Cables pass through a robot's turning base joint inside a steel pipe, and they twist 170° each way. Design a lining that keeps them off every metal edge.

The pipe's flange face is z = 0. The pipe runs to z = 115, Ø55 inside, with a 2.5 mm, 45° countersink at z = 0. Against that face lies the base, with a Ø56 hole down to z = −18. Beyond the pipe, the turret's Ø62 hole ends at z = 118 and turns round the lining.

The lining must stay put along the axis without screws or glue, and come out when the joint is unbolted from the base. The cable bundle is about 20 mm thick and should lie loose, so keep at least 42 mm clear. Some grease is about. Yearly need: 3,000.

Acetal is slippery, wears slowly and isn't harmed by grease, so the cables can rub on it as they twist. A tube with a bead is a simple injection moulding.

It runs from z = −20 to 121, so it stands 2 mm and 3 mm out of the castings. Both inner mouths are rounded at 1.5 mm, because the cables bend there.

A bead of Ø58.9 sits in the pipe's countersink. When the joint is bolted to the base, the base's face traps it. That holds the liner both ways with no fastener.

The outside is Ø54.7 at the bead, which leaves 0.15 mm all round in the pipe. It tapers by 0.55° toward both ends, so the mould parts at the bead. The bore tapers one way for a single core and is still about 47.6 mm at its narrow end. The wall is about 2.4 mm over most of the length.

CAD program (FreeCAD, mm):

```python
"""Large pipe liner."""

import FreeCAD as App
import Part
from FreeCAD import Vector
from math import radians, tan

PIPE, MOTOR_AT = 60, 118
HUB_FLOOR = 18
PIPE_WALL = 2.5
LINER_WALL, LINER_MOUTH, LINER_PROUD, LINER_DRAFT = 2.4, 1.5, (2, 3), 0.55  # a liner stands out of the castings at both ends of its guide pipe


def liner_profile(pipe, motor_at):
    """Its bead is trapped between the guide pipe's countersink and the link."""
    r, start, end, lean = pipe / 2 - PIPE_WALL - 0.15, -HUB_FLOOR - LINER_PROUD[0], motor_at + LINER_PROUD[1], tan(radians(LINER_DRAFT))
    bead = r + PIPE_WALL - 0.4
    return [(r - LINER_WALL - start * lean, start), (r + start * lean, start), (r, 0), (bead, 0), (bead, 0.5), (r, PIPE_WALL + 0.1), (r - end * lean, end), (r - LINER_WALL - end * lean, end)]


profile = liner_profile(PIPE, MOTOR_AT)
points = [Vector(x, 0, z) for x, z in profile]
section = Part.Face(Part.makePolygon(points + points[:1]))
liner = section.revolve(Vector(0, 0, 0), Vector(0, 0, 1), 360)

# the bore's edges at both ends
bore = profile[0][0]
mouths = [e for e in liner.Edges if isinstance(e.Curve, Part.Circle) and e.Curve.Radius < bore + 0.01]
liner = liner.makeFillet(LINER_MOUTH, mouths)

result = liner
Part.show(result)
```
